Needed: the large wheel of the first gear stage in a robot's forearm drive, 1,500 a year. Distances run from a shoulder on its shaft, toward the motor.

- Shaft: 14.03 mm, with 19 mm free between the shoulder and a 17 mm spacer ring. A key 5 mm wide and 14 mm long, with round ends, stands 2 mm proud from 2.5 to 16.5 mm.
- Driving pinion: 14 teeth, module 1, 20°, profile shift +0.3, teeth 0.04 mm thin; face from 1 to 17 mm; centres 56 mm apart.
- Behind the shoulder, 2 mm away, turns a bigger gear that overlaps this wheel.
- The casting leaves a radius of 53 mm, and its floor is at 21 mm.
- 14 N m peak, reversing, about 580 rpm, greased. Tooth play under 0.1 mm.

Centres of 56 mm at module 1 give 2 × 56 − 14 = 98 teeth. A profile shift of −0.3 balances the pinion's +0.3 and keeps the centres standard. The tip is 99.4 mm across, inside the 106 mm room.

The tooth force is 14 / 0.049 = 286 N, so a 12 mm face sees only 286 / (12 × 1 × 0.43) = 55 MPa. The small pinion meets every tooth under reversing load, so the wheel is still hobbed from 16MnCr5 and case-hardened.

Short 28 mm hubs stand out on both sides, 3 mm toward the shoulder and 4 mm toward the spacer. They fill the 19 mm on the shaft, which steadies a wide disc on a thin seat. The 3 mm hub also keeps the teeth 5 mm from the bigger gear.

The bore is ground to 14.00 mm, so it presses on by 0.03 mm. The key's straight flank takes 2,000 N on 2 × 9 mm, or 111 MPa.

The model, in CadQuery:

```python
"""Roll wheel. z runs from the spacer ring toward the shaft's shoulder, which is at z = 19: against the brief's distances."""

import math
import cadquery as cq

LEAD_IN = 0.5
BACKLASH = 0.04
KEY = (5, 2.3)  # DIN 6885 for a 14 shaft: width, depth in the hub

module, teeth, width, shift = 1, 98, 12, -0.3
tip = module * (teeth + 2 + 2 * shift)
hub, bore = 28, 14
teeth_start = 4
teeth_end = teeth_start + width
length = teeth_end + 3

pressure = math.radians(20)
pitch = module * teeth / 2
base, root, top = pitch * math.cos(pressure), pitch - module * (1.25 - shift), tip / 2 + 0.1
thick = module * (math.pi / 2 + 2 * shift * math.tan(pressure)) - BACKLASH


def flank(r, side, turn):
    """The point at radius r on one side of the involute gap that lies at the angle turn."""
    roll = math.acos(base / r)
    half = math.pi / teeth - thick / (2 * pitch) - math.tan(pressure) + pressure + math.tan(roll) - roll
    angle = turn + side * half
    return r * math.cos(angle), r * math.sin(angle)


# (radius, z) of the turned blank, with a chamfer on each outer corner
blank = (
    cq.Workplane("XZ")
    .polyline([
        (hub / 2 - LEAD_IN, 0),
        (hub / 2, LEAD_IN),
        (hub / 2, teeth_start),
        (tip / 2 - LEAD_IN, teeth_start),
        (tip / 2, teeth_start + LEAD_IN),
        (tip / 2, teeth_end - LEAD_IN),
        (tip / 2 - LEAD_IN, teeth_end),
        (hub / 2, teeth_end),
        (hub / 2, length - LEAD_IN),
        (hub / 2 - LEAD_IN, length),
        (bore / 2 + LEAD_IN, length),
        (bore / 2, length - LEAD_IN),
        (bore / 2, LEAD_IN),
        (bore / 2 + LEAD_IN, 0),
    ])
    .close()
    .revolve(360, (0, 0, 0), (0, 1, 0))
)

key_width, key_depth = KEY
keyway = cq.Workplane("XY").box(bore / 2 + key_depth, key_width, length, centered=(False, True, False))

# involute gaps of 20 degrees, with a tooth on x
step = 2 * math.pi / teeth
middle = (root + top) / 2
gaps = (
    cq.Workplane("XY", origin=(0, 0, teeth_start))
    .circle(top + 2)
    .moveTo(*flank(top, -1, step / 2))
)
for k in range(teeth):
    turn = step * (k + 0.5)
    gaps = (
        gaps.threePointArc(flank(middle, -1, turn), flank(root, -1, turn))
        .lineTo(*flank(root, 1, turn))
        .threePointArc(flank(middle, 1, turn), flank(top, 1, turn))
    )
    if k < teeth - 1:
        gaps = gaps.lineTo(*flank(top, -1, turn + step))
gaps = gaps.close().extrude(width)

result = blank.cut(keyway).cut(gaps)
```
